Two preloaded taper roller bearings carry a rotating crank on a fixed 35 mm axle. Design the end plate that clamps them and shields them from dust and splashes.

Datum: the outer face of the steel seal that lies on the last inner ring. The axle ends 1 mm inside this face, and a 1 mm shim fills the gap. It has four M5 threads, 11 deep, on a 19 circle. The inner ring's end is 47 mm across. The crank's hub turns 0.3 mm inside the datum; it is 86 mm across with a 62 mm bearing bore. The plate must not touch the hub or the seal's outer part.

In a fault the bearings can push outward with about 9 kN. The plate faces the operator's side, so nothing should snag a sleeve. Quantity: 600 a year.

The plate has to press on a small ring and shade a larger, moving bore. A stepped disc does both, and I turn it from 6061 bar.

A boss 45 mm across and 1 mm high presses through the seal on the inner ring, inside its 47 mm end. Beyond the boss the disc widens to 78 mm and covers the 62 mm bore. There it runs 1.3 mm clear of the hub's face.

Four M5 screws hold it. At 9 kN each carries 2.25 kN, or 2,250 / 14.2 = 158 MPa in the thread's section. They are countersunk flush in the 6 mm thickness, and the outer edge has a 2 mm bevel, so there is little to catch cloth. Paint protects the outside.

CAD program (CadQuery, mm):

```python
"""Crank retainer."""

import cadquery as cq

CLEAR = {3: 3.4, 4: 4.5, 5: 5.5, 6: 6.6, 8: 9, 10: 11, 12: 13.5}

CRANK_BEARING_RIBS = (20.5, 23.5)  # 32007
RETAINER_D = 78
RETAINER_T = 6
RETAINER_CIRCLE = 19

CONE_SEAT_R = CRANK_BEARING_RIBS[1] - 1

retainer = (
    cq.Workplane("XY")
    .circle(CONE_SEAT_R)
    .extrude(1)
    .faces(">Z")
    .workplane()
    .circle(RETAINER_D / 2)
    .extrude(RETAINER_T - 1)
    .faces(">Z")
    .edges()
    .chamfer(2)
    .faces(">Z")
    .workplane()
    .polarArray(RETAINER_CIRCLE / 2, 45, 360, 4)
    .cskHole(CLEAR[5], 11.2, 90)
)

result = retainer
```
